- Drives a toy quadcopter's rotor at up to about 11,000 rpm and 2.7 mN·m, reducing the motor's speed about 3.7 times. Runs dry.
- Datum: lower end of the rotor shaft, z 0, up positive.
- Shaft: hardened steel, Ø1.46, knurled from z 0.4 to 4 and ground flush.
- Pinion: 13 teeth, module 0.3, 20°, profile shift +0.4, 9.3 mm from the shaft, z -0.2 to 2.3.
- Above: bronze bush, Ø4, lower face at z 4.8. This gear passes the rotor's lift, up to 0.30 N, to it.
- Below: a fixed stop at z -0.05. Total end play 0.4 mm.
- Housing: radius 7.8, floor at z -1.3.
- Pulling a propeller off, up to 60 N, must not shift the gear on the shaft.
- 400,000 a year.

With 13 teeth on the pinion, 48 here give 3.69 to 1 and fit the 9.3 mm centres. The gear is 15.0 mm across, inside the housing. Acetal runs dry against pinion and bush.

The teeth carry little: 2.7 / 7.2 = 0.38 N. A face of 1.9 mm is plenty, and stays within the pinion's length through the end play. The teeth are thinned by 0.06 mm for backlash.

The hub has two jobs. It rises to z 4.45, which leaves 0.35 mm to the bush and sets the end play, and its 3.4 mm end carries the lift. Its length also gives grip: the 1.37 mm bore is 0.09 mm tight over nearly the whole height. I expect it to hold more than the 60 N of a propeller being pulled. The bore is gauged, as nothing else holds the gear.

A 0.9 mm web with five 2 mm holes joins hub and rim. The underside is flat, and the mould parts there.

The model, in CadQuery:

```python
"""Spur gear. The brief's z 0, the shaft's lower end, lies at GEAR_Z, 14.5 mm up; the hub carries the rotor's lift against the bush above."""

import math
import cadquery as cq

SEAM = 19.5  # height of the housing's joint; the bush's lower face lies BUSH_PROUD below it
MODULE, PRESSURE_ANGLE = 0.3, 20
GEAR_THINNING = 0.06
GEAR_TEETH = 48
GEAR_Z, GEAR_FACE, GEAR_WEB, GEAR_RIM_R, GEAR_HUB_D = 14.5, 1.9, 0.9, 5.8, 3.4
GEAR_HOLES, GEAR_HOLE_D, GEAR_HOLE_R = 5, 2.0, 3.8
BUSH_BORE = 1.5
BUSH_PROUD = 0.2
SHAFT_PLAY = 0.04
SHAFT_D = BUSH_BORE - SHAFT_PLAY
GEAR_PRESS, END_PLAY = 0.09, 0.4
ANVIL_GAP = 0.05


def tan(degrees):
    return math.tan(math.radians(degrees))


def polar(radius, degrees):
    return radius * math.cos(math.radians(degrees)), radius * math.sin(math.radians(degrees))


def post(diameter, start, end, draft=0.75):
    """A round boss on z that has the diameter at its free end, start, and grows by the draft toward its root, end."""
    return (
        cq.Workplane("XZ")
        .polyline([(0, start), (diameter / 2, start), (diameter / 2 + abs(end - start) * tan(draft), end), (0, end)])
        .close()
        .revolve(360, (0, 0), (0, 1))
    )


def gear_outline(teeth, thinning, shift=0.0):
    """Involute teeth; the first is centred on +x."""
    pitch = MODULE * teeth / 2
    base, tip, root = pitch * math.cos(math.radians(PRESSURE_ANGLE)), pitch + MODULE * (1 + shift), pitch - MODULE * (1.25 - shift)
    involute = lambda r: math.degrees(math.tan(a := math.acos(min(base / r, 1))) - a)
    at_pitch = math.degrees((MODULE * (math.pi / 2 + 2 * shift * tan(PRESSURE_ANGLE)) - thinning) / 2 / pitch)
    flank = [(r, at_pitch + involute(pitch) - involute(r)) for r in (root, (root + tip) / 2, tip)]
    outline = cq.Workplane("XY", origin=(0, 0, GEAR_Z)).moveTo(*polar(root, -flank[0][1]))
    for k in range(teeth):
        middle = 360 * k / teeth
        rising, falling = [[polar(r, middle + way * a) for r, a in flank] for way in (-1, 1)]
        outline = (
            outline.threePointArc(rising[1], rising[2])
            .lineTo(*falling[2])
            .threePointArc(falling[1], falling[0])
            .lineTo(*polar(root, middle + 360 / teeth - flank[0][1]))
        )
    return outline.close()


hub_top = SEAM - BUSH_PROUD - END_PLAY + ANVIL_GAP
holes = (
    cq.Workplane("XY", origin=(0, 0, GEAR_Z - 1))
    .polarArray(GEAR_HOLE_R, 0, 360, GEAR_HOLES)
    .circle(GEAR_HOLE_D / 2)
    .extrude(3)
)
gear = (
    gear_outline(GEAR_TEETH, GEAR_THINNING)
    .extrude(GEAR_FACE)
    .cut(post(2 * GEAR_RIM_R, GEAR_Z + GEAR_WEB, hub_top, 3))
    .union(post(GEAR_HUB_D, hub_top, GEAR_Z + GEAR_WEB))
    .cut(holes)
    .faces(">Z")
    .workplane(origin=(0, 0, 0))
    .hole(SHAFT_D - GEAR_PRESS)
)

result = gear.faces(">Z").edges(cq.selectors.RadiusNthSelector(0)).chamfer(0.3)
```
